Three suction arms must tilt as one, and this member joins them at the root. Measured from its middle, the arms, each 101.6 mm wide, stand at 0 and ±1,035 mm, the hinge lugs at ±765 and two pairs of drive levers at ±623. Plates are welded to it at all these places, and the outer arms end flush with it. Arms and glass load it with up to 5.8 kN m about the hinge axis, shared by the three; each pair of levers passes in a pull of 29 kN. Three shut-off valves sit on the face away from the arms' tips, centred at -999, 36 and 999 mm, each on two M4 screws at (-9, -9) and (9, 9). The shop needs 120 a year.

A closed section is the natural choice for a member that is twisted, and a square one gives every plate a flat face to be welded to. I take 101.6 mm tube with a 6.35 mm wall, 2,171.6 mm long, so its ends finish flush with the outer arms.

Twist is the smaller load. One arm's third, 1.9 kN m, gives about 17 MPa in shear. Bending decides: the levers pull 142 mm inboard of the hinges, so 29 kN x 0.142 = 4.1 kN m, or at most 80 MPa, whichever way the pull slants. S355 leaves a good reserve for welds at the same places.

The wall is thick enough to tap directly, so the six M4 valve holes need no inserts. They are drilled in a jig after sawing, and masked for paint.

The part in CadQuery (millimetres):

```python
"""Torque tube."""

import cadquery as cq

PLATE = 6.35
TABLE_L = 3600
MIDDLE = TABLE_L / 2
OUTER_W, GAP = 650, 230
ARM_Y = (OUTER_W + GAP / 2, MIDDLE, TABLE_L - OUTER_W - GAP / 2)
TORQUE = 101.6
ARM_W = 101.6
LOOP_SIDES, ROOT_VALVE_Y = (1, 1, -1), 36  # the side on which each arm's lines hang, and there the valve that shuts off the whole arm
VALVE_SCREWS = [(-9, -9), (9, 9)]


def tube(length, w, h, wall):
    """Box tube about the origin, along Y; w lies along Z and h along X."""
    outer = cq.Workplane("XY").box(h, length, w).edges("|Y").fillet(2 * wall)
    inner = cq.Workplane("XY").box(h - 2 * wall, length, w - 2 * wall).edges("|Y").fillet(wall)
    return outer.cut(inner)


torque = tube(ARM_Y[2] - ARM_Y[0] + ARM_W, TORQUE, TORQUE, PLATE)
screw_holes = (
    cq.Workplane("YZ", origin=(-TORQUE / 2, 0, 0))
    .pushPoints([(arm - MIDDLE + side * ROOT_VALVE_Y + y, v) for arm, side in zip(ARM_Y, LOOP_SIDES) for v, y in VALVE_SCREWS])
    .circle(4 / 2)
    .extrude(PLATE)
)

result = torque.cut(screw_holes)
```
